- Fills the gap in the middle of a quadcopter where four loose arm roots meet, and stops them shuffling inward in a crash.
- It is shut in between two flat decks 7.5 mm apart.
- Datum: the centre of the gap, y aft. The two front roots form a 90-degree V with its apex at y -20.9; the two rear roots form another with its apex at y 20.9. Each V is symmetric about the centre line and opens toward the datum.
- M3 screws stand at x ±10, y -7 and 13, so keep within x ±8.
- Worst load: 860 N from one root (1.75 kg stopped at 50 g).
- 1,500 a year.

The key works only in compression, between flat decks, so a routed piece of 7.5 mm phenolic laminate does the job and insulates among the electronics' screws.

Both ends are 90-degree points that seat in the Vs, so each root bears on a flat face and pushes the key toward the opposite roots. With the corners rounded to 1 mm, a face keeps about 5.6 x 7.5 = 42 mm² of contact: 860 / 42 = 20 MPa. The body is 10 mm wide, which leaves 3.5 mm to the M3 screws.

A slot 24 x 4 mm along the middle saves mass. It leaves two limbs of 3 mm, and if the whole blow ran lengthwise they would see 860 / (2 x 3 x 7.5) = 19 MPa. The rounded tips stop short of each V's apex, so the flats seat first.

CAD program (CadQuery, mm):

```python
"""Arm key. The brief's datum, the centre of the gap, is at y -13 here."""

import cadquery as cq

ARM_T = 7.5
KEY = [(0, -33.9), (5, -28.9), (5, 2.9), (0, 7.9)]
KEY_R = 1
KEY_SLOT = (0, -13, 24, 4)


def whole(half):
    """A symmetric outline from its left half."""
    return half + [(-x, y) for x, y in half[::-1] if x]


slot = (
    cq.Workplane("XY")
    .center(*KEY_SLOT[:2])
    .slot2D(*KEY_SLOT[2:], angle=90)
    .extrude(ARM_T)
)

result = (
    cq.Workplane("XY")
    .polyline(whole(KEY))
    .close()
    .extrude(ARM_T)
    .edges("|Z")
    .fillet(KEY_R)
    .cut(slot)
)
```
